Rain and melted snow can lie on the hull floor of a tracked vehicle, so its 12 kg battery must stand at least 25 mm clear of it, on two crosswise supports. This is one of them: it lies on the floor sheet between hull walls 529 mm apart, and also stiffens that sheet against stones from below. Measured from the vehicle's mid-line, it takes an M6 hold-down screw at 148 mm each side, whose tip reaches 11 mm below its top, and a 2.9 mm tapping screw for a cable duct at 228 mm each side; its share of a 5 g jolt is 295 N, and the shop needs 60 a year.

A hollow section gives the height without the weight, and can be welded to floor and walls. I use S235 tube, 30 x 20 x 1.5 mm, standing on its narrow side and sawn square to 529 mm. The 30 mm height clears the water.

With the whole 295 N at mid-span and the ends taken as free, the moment is 295 x 529 / 4 = 39 N m, or about 35 MPa. Stiffness of the floor therefore matters more than strength.

Nobody can hold a nut inside a closed tube. The M6 screws get 9.2 mm holes for blind rivet nuts, and the duct screws get 2.3 mm pilots. All four go through the top wall only, so the underside stays whole. The 27 mm inside height leaves ample room for the screw tips.

The part in CadQuery (millimetres):

```python
"""Floor bearer: x runs along it from its left end, so the vehicle's mid-line is at x = 264.5; y points up, from the middle of its height."""

import cadquery as cq

SIDES = (1, -1)  # right, left
hull_x = 267  # outer face of each hull wall
wall_t = 2.5
tube = 20
tube_wall = 1.2
heavy_wall = 1.5  # floor bearers, and tubes that carry the side frames or the track's pull
tube_r = 2
floor_bearer_h = 30  # two tubes stiffen the belly and hold the battery off it
rivet_nut_hole = 9.2  # 9 once coated
inner_x = hull_x - wall_t
battery = (260, 380, 140)
strap_foot = 26
duct_x = 228
duct_pilot = 2.3
strap_bolt_x = battery[0] / 2 + 1 + strap_foot - 9

length = 2 * inner_x
w, h, wall, r = floor_bearer_h, tube, heavy_wall, tube_r  # along y, along z, wall and corner radius

bore = (
    cq.Workplane("YZ")
    .rect(w - 2 * wall, h - 2 * wall)
    .extrude(length)
    .edges("|X")
    .fillet(r - wall)
)
part = cq.Workplane("YZ").rect(w, h).extrude(length).edges("|X").fillet(r).cut(bore)

for x, d in ((strap_bolt_x, rivet_nut_hole), (duct_x, duct_pilot)):
    holes = (
        cq.Workplane("XZ", origin=(inner_x, w / 2, 0))
        .pushPoints([(s * x, 0) for s in SIDES])
        .circle(d / 2)
        .extrude(2 * tube_wall)
    )
    part = part.cut(holes)

result = part
```
